Inside a robot's arm, nine lines pass through four split clamps of 56 mm bore, each 20 mm wide or more, and this part must fill each clamp and grip every line. The lines run in a square of three by three at 13.5 mm pitch, centred on the clamp. Seen from one end, the rows from the top are 12, 10, 10 mm; then 10, 14, 10 mm; then 10, 8, 12 mm in diameter. The lines arrive with their connectors fitted, so they can't be threaded through. The bundle bends between clamps in every cycle and mustn't creep along or chafe; some grease is possible. Two pieces lie side by side in a clamp, which makes 3,200 a year.

Leads with connectors can only enter from the side, so every hole needs a way to the rim.

One slit per row does it. Each slit, 0.3 mm wide, runs through all three holes of its row and out at one side, so three cuts serve nine lines. Two rows open to one side and the third to the other. The closed clamp presses the slits shut.

The disc is 57 mm across in a 56 mm bore, so closing the clamp squeezes it by 1 mm onto the lines. The holes have the lines' own diameters. The thinnest web, between the 14 mm line and its 10 mm neighbours, is 1.5 mm, which is enough because the rubber is held in on all sides.

It is 8 mm thick; two fill 16 mm of the clamp's 20 mm and stay within its edges. NBR grips and stands grease. Laser cutting from sheet makes outline, holes and slits in one pass.

The part in build123d (millimetres):

```python
"""Harness insert."""

import math
from collections import namedtuple
from build123d import *

Z = Vector(0, 0, 1)
Round = namedtuple("Round", "u v r")


def polar(r, angle, centre=(0, 0)):
    return (centre[0] + r * math.cos(math.radians(angle)), centre[1] + r * math.sin(math.radians(angle)))


CLAMP_BORE = 56
INSERT_THICK = 8
INSERT_SLIT = 0.3
WRIST_POWER_D = 12
ENCODER_D = 8
USER_D = 12
BUS_D = 14
AIR_D = 10
BUNDLE_PITCH = 13.5
ARM_LINES = {name: (d, (u * BUNDLE_PITCH, v * BUNDLE_PITCH)) for name, d, u, v in (
    ("bus", BUS_D, 0, 0), ("air 1", AIR_D, 1, 1), ("air 2", AIR_D, 1, 0), ("air 3", AIR_D, 0, 1), ("air 4", AIR_D, -1, 0), ("air 5", AIR_D, -1, -1),
    ("user", USER_D, -1, 1), ("T power", WRIST_POWER_D, 1, -1), ("T encoder", ENCODER_D, 0, -1))}


def wrapped(nodes):
    """The circles (centre, signed radius) that an outline runs round, and its normals between them."""
    if sum(a[0] * b[1] - a[1] * b[0] for a, b in zip(nodes, nodes[1:] + nodes[:1])) < 0:
        nodes = nodes[::-1]
    radius = [n.r if isinstance(n, Round) else 0 for n in nodes]
    normals, circles = [], []
    for k, node in enumerate(nodes):
        after = (k + 1) % len(nodes)
        run = Vector(nodes[after][:2]) - Vector(node[:2])
        normals.append(Vector(polar(1, math.degrees(math.atan2(run.Y, run.X) - math.acos((radius[k] - radius[after]) / run.length)))))
    for k, node in enumerate(nodes):
        before, after = normals[k - 1], normals[k]
        if isinstance(node, Round):
            circles.append((Vector(node[:2]), node.r))
        else:
            r = math.copysign(node[2] if len(node) > 2 else 0, before.cross(after).Z)
            circles.append((Vector(node[:2]) - (before + after) * (r / (1 + before.dot(after))), r))
    return circles, normals


def outline(nodes, inset=0):
    """A sketch through corners (u, v, fillet) and round circles Round(u, v, r)."""
    with BuildSketch() as sketch:
        if len(nodes) == 1:
            with Locations(nodes[0][:2]):
                Circle(nodes[0].r - inset)
        else:
            circles, normals = wrapped(list(nodes))
            with BuildLine():
                for k, (centre, r) in enumerate(circles):
                    before, after = normals[k - 1], normals[k]
                    next_centre, next_r = circles[(k + 1) % len(circles)]
                    if r:
                        TangentArc(centre + before * (r - inset), centre + after * (r - inset), tangent=Z.cross(before))
                    Line(centre + after * (r - inset), next_centre + after * (next_r - inset))
            make_face()
    face = sketch.face()
    return face if face.normal_at().Z > 0 else -face


def block(x0, x1, y0, y1, z0, z1):
    return Solid.make_box(x1 - x0, y1 - y0, z1 - z0, Plane((x0, y0, z0)))


def cut(*tools):
    add(list(tools), mode=Mode.SUBTRACT)


def sheet(nodes, thick, holes=(), windows=()):
    """A flat blank with holes [(places, d)] and windows [nodes]."""
    with BuildPart() as part:
        with BuildSketch():
            add(outline(nodes))
            for places, d in holes:
                with Locations(*places):
                    Circle(d / 2, mode=Mode.SUBTRACT)
            for window in windows:
                add(outline(window), mode=Mode.SUBTRACT)
        extrude(amount=thick)
    return part.part


bore_d = CLAMP_BORE
lines = ARM_LINES

r, half = (bore_d + 1) / 2, INSERT_SLIT / 2
with BuildPart() as ply:
    add(sheet([Round(0, 0, r)], INSERT_THICK, [([at], d) for d, at in lines.values()]))
    slit = block(0, 2 * r, -half, half, 0, INSERT_THICK)
    cut(*(Pos(way * BUNDLE_PITCH, row * BUNDLE_PITCH) * Rot(0, 0, 90 + 90 * way) * slit for row, way in ((1, 1), (0, 1), (-1, -1))))
    cut(*(Pos(u, v) * Rot(0, 0, math.degrees(math.atan2(v, u))) * slit for name, (_, (u, v)) in lines.items() if name not in ARM_LINES))

result = ply.part
```
